- 120 a year, for a hand-wound lift.
- The part that the operator grips and turns, often with gloves on.
- Datum: the wheel's axis.
- Lifting takes up to 3.2 N·m at the shaft. The hand should need no more than 25 N.
- Three tubular spokes, 16 mm in diameter, meet it from inside at 0, 120 and 240 degrees, and are cut to suit. The joints are permanent.
- A push of 50 N at any point must not bend it.
- Weld shop: spatter and dust.

The hand force sets the smallest radius: 3.2 N·m / 25 N = 128 mm. I take 176 mm, which brings the force down to 18 N and leaves a margin for a gear that runs dry. Over the tube the wheel measures 368 mm.

A 16 mm tube fills a gloved hand and matches the spokes. With a 1.5 mm wall it is light, and it rolls into a ring on grooved rollers. The material is mild steel S235, which rolls and welds easily.

The ring's ends are butt welded at the first spoke, whose joint covers the seam on its inner side. A 3 mm vent hole lets hot air out while the ring is welded shut. It lies opposite that spoke, on the side away from the operator. Powder coating follows when the wheel is complete.

The model, in CadQuery:

```python
"""Rim."""

import cadquery as cq

RIM_R = 176
TUBE_D = 16
TUBE_WALL = 1.5
RIM_ARC = 359.98  # the hoop's ends are butt welded at the first spoke
VENT_D = 3  # weld vents

rim_vent = (
    cq.Workplane("XY", origin=(-RIM_R, 0, -TUBE_D / 2))
    .circle(VENT_D / 2)
    .extrude(2 * TUBE_WALL)
)

rim = (
    cq.Workplane("XZ")
    .moveTo(RIM_R, 0)
    .circle(TUBE_D / 2)
    .circle(TUBE_D / 2 - TUBE_WALL)
    .revolve(RIM_ARC, (0, 0, 0), (0, 1, 0))
    .cut(rim_vent)
)

result = rim
```
